On the sloping top of a robot arm, users plug in their tool's cables and air. The panel for this lies in a recess of 160.6 x 48.6 mm with 6.3 mm corners, 3.8 mm deep, on a gasket that ends up 0.8 mm thick. Measured from a line 0.3 mm inside the recess's upper short edge, and from the recess's middle line, the cover has six M3 threads at 11, 80 and 149 mm, 20 mm to either side, and a window from 7 to 153 mm, 16 mm to either side. The panel must hold three sockets and a push button, all with M16 x 1 threads (caps 26, 26 and 22 mm across, button 18), and four M10 x 1 air fittings with 12 mm hexagons. There is no room for nuts behind. It is hosed down and handled daily, 400 a year.

With no room for nuts, the sockets must screw into the panel itself. At a pitch of 1 mm, 3 mm of sheet gives three turns, and with the gasket it also brings the face level with the cover. I take stainless 304, which needs no paint that caps and spanners would chip. It is laser cut to 160 x 48 mm, which leaves 0.3 mm all round, then tapped, tumbled and passivated.

The window decides where things go, since every body must pass through it. The two sockets with the large caps sit at 24 and 54 mm, which leaves 4 mm between the caps. The button follows at 80 and the third socket at 102. All four stand 4 mm off the middle line. The air fittings form a block at 125 and 142 mm, 8 mm to either side, so that a spanner reaches each from outside. Six 3.4 mm holes take the screws, close enough together to press the gasket evenly.

The model, in build123d:

```python
"""Tool panel. x runs down the slope and is 22 at the panel's upper edge, the line from which the brief measures; y = 0 is the middle line, and z = 0 the underside."""

import math
from build123d import *

CLEAR = {2.5: 2.9, 3: 3.4, 4: 4.5, 5: 5.5, 6: 6.6, 8: 9}


def pair(*points):
    """Each point and its twin on the other side of the x axis."""
    return [(x, side * y) for x, y in points for side in (1, -1)]


def outline(corners, plane=Plane.XY):
    """A face through corners (x, y), or (x, y, radius) where one is rounded."""
    edges, ends = [], []
    for before, here, after in zip(corners[-1:] + corners[:-1], corners, corners[1:] + corners[:1]):
        at = Vector(here[:2])
        if len(here) == 2 or not here[2]:
            ends.append((at, None, at))
            continue
        a, b = (Vector(before[:2]) - at).normalized(), (Vector(after[:2]) - at).normalized()
        half = math.radians(a.get_angle(b)) / 2
        run = here[2] / math.tan(half)
        ends.append((at + a * run, at + (a + b).normalized() * (here[2] / math.sin(half) - here[2]), at + b * run))
    for (start, mid, end), following in zip(ends, ends[1:] + ends[:1]):
        if mid is not None:
            edges.append(Edge.make_three_point_arc(start, mid, end))
        if (following[0] - end).length > 1e-6:
            edges.append(Edge.make_line(end, following[0]))
    return plane * Face(Wire(edges))


def oblong(x0, x1, y0, y1, r=0):
    return [(x0, y0, r), (x1, y0, r), (x1, y1, r), (x0, y1, r)]


PANEL_T = 3
TOOL_PANEL = oblong(22, 182, -24, 24, 6)
TOOL_SCREWS = pair((33, 20), (102, 20), (171, 20))
TOOL_SOCKETS, TOOL_BUTTON, TOOL_BUS, TOOL_AIR = [(46, 4), (76, 4)], [(102, 4)], [(124, 4)], pair((147, 8), (164, 8))
SOCKET_M, AIR_M = 16, 10  # both with a pitch of 1
corners = TOOL_PANEL
t = PANEL_T
holes = [(TOOL_SCREWS, CLEAR[3]), (TOOL_SOCKETS + TOOL_BUTTON + TOOL_BUS, SOCKET_M), (TOOL_AIR, AIR_M)]
windows = ()

with BuildPart() as sheet:
    with BuildSketch():
        add(outline(corners))
        for points, d in holes:
            with Locations(*points):
                Circle(d / 2, mode=Mode.SUBTRACT)
        for window in windows:
            add(outline(window), mode=Mode.SUBTRACT)
    extrude(amount=t)

result = sheet.part
```
